I need one sheet for the rotor core of a servo motor. The core is two packs of 24 mm, pressed on the shaft end to end, 8,000 motors a year.

Measured from the shaft axis: the seat is 25.04 mm across, with a key 4 mm wide whose top is at 14.0 mm. Each pack carries eight arc magnets, spanning 42 degrees, with their inside at radius 25.6 including 0.1 mm of glue. They need something to space them evenly while the glue cures.

To stop cogging, the rear pack's magnets must stand 7.5 degrees round from the front pack's, on the same straight key. I want one sheet for both packs. It should come out of the scrap disc of the stator's 60 mm bore, so it has to be the stator's steel, 0.5 mm thick. Each pack is stacked on pins for bonding. Keep the rotor light.

The sheet is unsymmetrical on purpose. The first magnet's centre lies 18.75 degrees from the key notch, not half a pole, which would be 22.5. Turn the pack over and the 3.75 degrees count the other way, so the two packs stand 7.5 degrees apart with one tool and one key.

The core is 51 mm across. Eight ribs, 1.2 mm wide and 0.6 mm high, stand in the 1.3 mm gaps between the magnets and space them. Over the ribs the sheet measures 52.2 mm, so it comes out of the 60 mm disc with nearly 4 mm to spare all round. Its M400-50A costs nothing extra.

Eight 6 mm holes take the stacking pins and save mass. They lie behind the magnets' middles, where little flux runs round the core.

The bore is 25.0 mm, for a press fit. The notch is 4.05 mm wide, close to the key, because it sets the angle.

The model, in build123d:

```python
"""Rotor lamination."""

from build123d import *

SHEET = 0.5
POLES, CORE_D, CORE_BORE, STAGGER = 8, 51, 25, 7.5
POLE_ANGLE = 180 / POLES - STAGGER / 2  # from the keyway; the rear pack is turned over, which gives the stagger
CORE_HOLE_D, CORE_HOLE_R, CORE_RIB_W, CORE_RIB_H = 6, 18, 1.2, 0.6
KEY_EDGE = 0.2
NOTCH_DEPTH = 1.8
NOTCH_W = 4.05


def outline(corners, plane=Plane.XY):
    """A sketch through corners (x, y), rounded where they are (x, y, radius)."""
    with BuildSketch(plane) as shape:
        Polygon(*[corner[:2] for corner in corners], align=None)
        for x, y, *radius in corners:
            if radius:
                fillet(shape.vertices().sort_by_distance((x, y, 0))[0], radius[0])
    return shape.sketch


def mirrored(half):
    """Corners above the x axis, completed by their mirror image below it."""
    return [(x, -y, *radius) for x, y, *radius in half] + half[::-1]


def keyed_bore(bore, notch, corner=2 * KEY_EDGE):
    with BuildSketch() as shape:
        Circle(bore / 2)
        add(outline(mirrored([(0, notch / 2), (CORE_BORE / 2 + NOTCH_DEPTH, notch / 2, corner)])))
    return shape.sketch


def core_outline():
    with BuildSketch() as shape:
        Circle(CORE_D / 2)
        with PolarLocations(CORE_D / 2, POLES, POLE_ANGLE + 180 / POLES):  # ribs between the magnets
            Rectangle(2 * CORE_RIB_H, CORE_RIB_W)
    return shape.sketch


with BuildPart() as sheet:
    extrude(core_outline(), amount=SHEET)
    extrude(keyed_bore(CORE_BORE, NOTCH_W), amount=SHEET, dir=(0, 0, 1), mode=Mode.SUBTRACT)
    with PolarLocations(CORE_HOLE_R, POLES, POLE_ANGLE):
        Hole(CORE_HOLE_D / 2)

result = sheet.part
```
